Two of these hold the lower edge of each cabinet door on our lifter cart, 240 a year in all. The door is a flat sheet that stands on a sill, flush with the frame round it; its top is held by the lid. Your piece keeps the bottom from being pulled outwards, by a hand with up to 50 N.

Take the row of fixing points as zero: four M5 nuts behind the frame, 20 mm apart in a level line. The sill, and with it the door's lower edge, is 11 mm above that line. Frame and door have the same outer face; both are 1.5 mm sheet, painted. Right behind them stands the floor's upturned edge, which carries the nuts and ends 23 mm above their line, so the door's foot can't move inwards. With the lid off, the door must tilt out at the top and lift away while your piece stays in place. Hands and shoes rub against it.

Frame and door are flush, so a flat strip screwed to the frame overlaps the door with no bend. It reaches 20 mm above the screws, 9 mm past the door's edge. That holds the bottom, and is still little enough to lift the door over. Flat on the frame, though, the strip would leave the door no play: the slot between strip and floor edge would be 1.5 mm wide, and the door with its paint is about 1.65 mm thick, so the screws would pinch it and it could neither tilt nor lift. So a 1 mm thick M5 washer lies between strip and frame at each screw. The slot is then 2.5 mm wide; the door has about 0.85 mm of play over the 9 mm, and can tilt by some 5°. Screws 10 mm long still reach right through the nuts.

The strip is 2 mm thick and 120 long, with 12 mm below the screws. If a hand pulls with 50 N at the upper rim, the row of holes is the weakest section: 50 × 20 / 65 = 15 MPa. That is nothing for 304.

Stainless is chosen because shoes and the door would soon rub paint off. Four 5.5 mm holes suit the M5 screws. Corners have a 3 mm radius. After laser cutting the strips are tumbled, so no sharp edge is left at shin height.

CAD program (FreeCAD, mm):

```python
"""Door keeper. It is screwed on over 1 mm washers, which give the door its play."""

import FreeCAD as App
import Part
from FreeCAD import Vector

KEEPER_L = 120
KEEPER_H = 32
KEEPER_T = 2
KEEPER_SCREWS = 4
KEEPER_PITCH = 20
CLEAR = {4: 4.5, 5: 5.5, 6: 6.6, 8: 9, 10: 11, 12: 13.5, 16: 18}

keeper = Part.makeBox(KEEPER_L, KEEPER_H, KEEPER_T, Vector(-KEEPER_L / 2, 4 - KEEPER_H / 2, 0))
corners = [e for e in keeper.Edges if e.BoundBox.ZLength > KEEPER_T / 2]
keeper = keeper.makeFillet(3, corners)

for i in range(KEEPER_SCREWS):
    x = (i - (KEEPER_SCREWS - 1) / 2) * KEEPER_PITCH
    keeper = keeper.cut(Part.makeCylinder(CLEAR[5] / 2, KEEPER_T + 2, Vector(x, 0, -1)))

result = keeper
Part.show(result)
```
